At the open rear of an electronics pack, a post at each side keeps two shelves 126 mm apart. Each shelf is 3 mm thick and has a clearance hole for an M3 × 10 screw on the post's axis, 5 mm in from the shelf's side edge. The post must not stand out past that edge. It has to bear a hand leaning on the top shelf, say 100 N, and should weigh little. Four are used a year, indoors.

A plain round bar, faced to 126 mm and tapped at both ends, is all this needs. It comes from drawn 6061 bar on the lathe, so the ends are square to the axis and set the shelves parallel.

A diameter of 8 mm stays 1 mm inside the shelf's edge and leaves 2.5 mm of wall round an M3 thread. Strength does not decide it: such a post buckles only at π² × 70,000 × 201 / 126² = 8.7 kN, far above 100 N.

Each screw passes 3 mm of shelf and reaches 7 mm into the post. The threads are 9 mm deep, so the screw pulls tight before it meets their end. Chamfers of 0.4 mm take the burr off both rims and let the faces sit flat.

CAD program (CadQuery, mm):

```python
"""Shelf post."""

import math
import cadquery as cq

PITCH = {3: 0.5, 4: 0.7, 5: 0.8, 6: 1, 8: 1.25}
PACK_H = 126
POST_D = 8
POST_CHAMFER = 0.4


def rod(d, z0, z1):
    return cq.Workplane("XY", origin=(0, 0, z0)).circle(d / 2).extrude(z1 - z0)


def drilled_depth(thread, depth):
    return abs(depth) + 3 * PITCH[thread]


def blind_thread(thread, mouth, depth):
    """A tapped hole at its major diameter, and the tap drill's room beyond it."""
    drill = math.copysign(drilled_depth(thread, depth), depth)
    return rod(thread, mouth, mouth + depth).union(rod(thread - PITCH[thread], mouth, mouth + drill))


def post(d, long, thread):
    return (
        rod(d, 0, long)
        .faces("<Z or >Z")
        .edges()
        .chamfer(POST_CHAMFER)
        .cut(blind_thread(thread, 0, 3 * thread))
        .cut(blind_thread(thread, long, -3 * thread))
    )


SHELF_POST_SIZE = (POST_D, PACK_H, 3)

result = post(*SHELF_POST_SIZE)
```
